A hand-turned filter wheel needs a fixed pivot on a sheet-steel deck. Heights count from the deck's upper face.
- The wheel is anodised aluminium, 6 mm thick, with an 8 mm bore. It rests on a thrust washer 1.6 mm high with an 8.4 mm bore.
- An M4 screw comes from above into a nut fixed in the deck; the nut's shank fills a 5.4 mm hole there.
- The wheel must turn freely however tight the screw is, and must not lift off.
- Filters on the wheel may stand at most 0.5 mm off the camera's axis.
- A sprung ball pushes the wheel sideways with up to 7 N.
- The filters' rings leave a free circle of 50 mm round the pivot.
- It is turned by hand a few times a day, at 10 to 40 °C, and should need no oil.
- 250 a year.

The screw has to clamp the pivot and leave the wheel free. The axle is therefore a headed sleeve, 8 mm long under its head. Washer and wheel together take 1.6 + 6 = 7.6 mm, so 0.4 mm of end play remains at any screw torque.

It is turned from C360 brass, drilled and parted off in one chucking, which keeps journal, head and bore in line. Brass runs dry against the anodised bore under a load of only 7 N.

The journal is 7.94 mm in diameter. In the 8 mm bore the wheel can shift 0.03 mm from centre. The 4.5 mm hole for the M4 screw allows another 0.25 mm, and the sum stays well inside 0.5 mm.

A 14 mm head, 2 mm thick, overlaps the wheel by 3 mm all round and keeps it down. The foot has a 0.3 mm chamfer to enter the bore, and still bears on the deck outside the nut's 5.4 mm shank.

CAD program (build123d, mm):

```python
"""Wheel axle."""

from build123d import *

clear4 = 4.5
deck = 401
wheel_t = 6
wheel_z = deck + 1.6
axle_d = 8
axle_length = wheel_z - deck + wheel_t + 0.4


def disc(d, z0, z1, places=((0, 0),), mode=Mode.ADD):
    with Locations(*[(x, y, (z0 + z1) / 2) for x, y in places]):
        Cylinder(d / 2, z1 - z0, mode=mode)


axle_head, axle_head_t, axle_play = 14, 2, 0.06

with BuildPart() as axle:
    disc(axle_d - axle_play, 0, axle_length)
    chamfer(axle.edges().sort_by(Axis.Z)[0], 0.3)
    disc(axle_head, axle_length, axle_length + axle_head_t)
    disc(clear4, 0, 20, mode=Mode.SUBTRACT)

result = axle.part
```
